Bottle carriers ride round an oval chain between an outer and an inner guide rail. The inner one is a closed loop of two equal halves that meet at the conveyor's middle. Design one half.

Zero is that middle, on the centre line.

- Carriers are 130 mm long and 100 wide with half-round ends. On the straights they need a lane 105 wide.
- The outer rail's inner face is 173 from the centre line. At the end of the bend it is 195 beyond the chain wheel's axis, which lies at 1,960.
- Blocks on posts will hold your rail, with its axis 18 above the chain's top. The posts stand 43 off the centre line: at 430 and 1,680 in front, and at 522 and 1,695 behind. On the other half they are up to 1,362 apart.
- Allow a sideways push of 10 N anywhere.

Carriers rub along it and it is hosed every day. Quantity: 120 a year.

Rubbing carriers want a smooth round edge that washes clean, so the rail is bright 304 rod, 12 mm thick, bent once to a hairpin.

Its legs lie 62 from the centre line. Their outer faces are then at 68, and 173 - 68 gives the lane of 105.

The bend has the same radius of 62, but its centre lies at 1,948, 12 short of the wheel's axis. This matters for a carrier that doesn't turn with the chain and arrives at the end of the bend lengthwise, taking up 130 mm. Round the wheel's axis the rail would leave 195 - 68 = 127 there, and it would jam. Drawn back, it leaves 139. How carriers really run through the bend is to be tested.

The longest free stretch is 1,362, on the other half. With its ends held, 10 N in its middle bends it by 10 x 1,362³ / (192 x 193,000 x 1,018) = 0.7 mm, a seventh of the carriers' play.

The model, in FreeCAD:

```python
"""Inner rail."""

import FreeCAD as App
import Part
from FreeCAD import Vector

CHAIN_PITCH = 40
STRAIGHT_LINKS = 98
LOOP_HALF = STRAIGHT_LINKS * CHAIN_PITCH / 2
RAIL_D = 12
INNER_RAIL_R = 62
INNER_RAIL_PAST = -12
r = INNER_RAIL_R
past = INNER_RAIL_PAST

x = LOOP_HALF + past
lower = Part.makeCylinder(RAIL_D / 2, x, Vector(0, -r, 0), Vector(1, 0, 0))
upper = Part.makeCylinder(RAIL_D / 2, x, Vector(0, r, 0), Vector(1, 0, 0))
section = Part.Face(Part.Wire(Part.makeCircle(RAIL_D / 2, Vector(x, -r, 0), Vector(1, 0, 0))))
bend = section.revolve(Vector(x, 0, 0), Vector(0, 0, 1), 180)
rod = bend.multiFuse([lower, upper]).removeSplitter()

result = rod
Part.show(result)
```
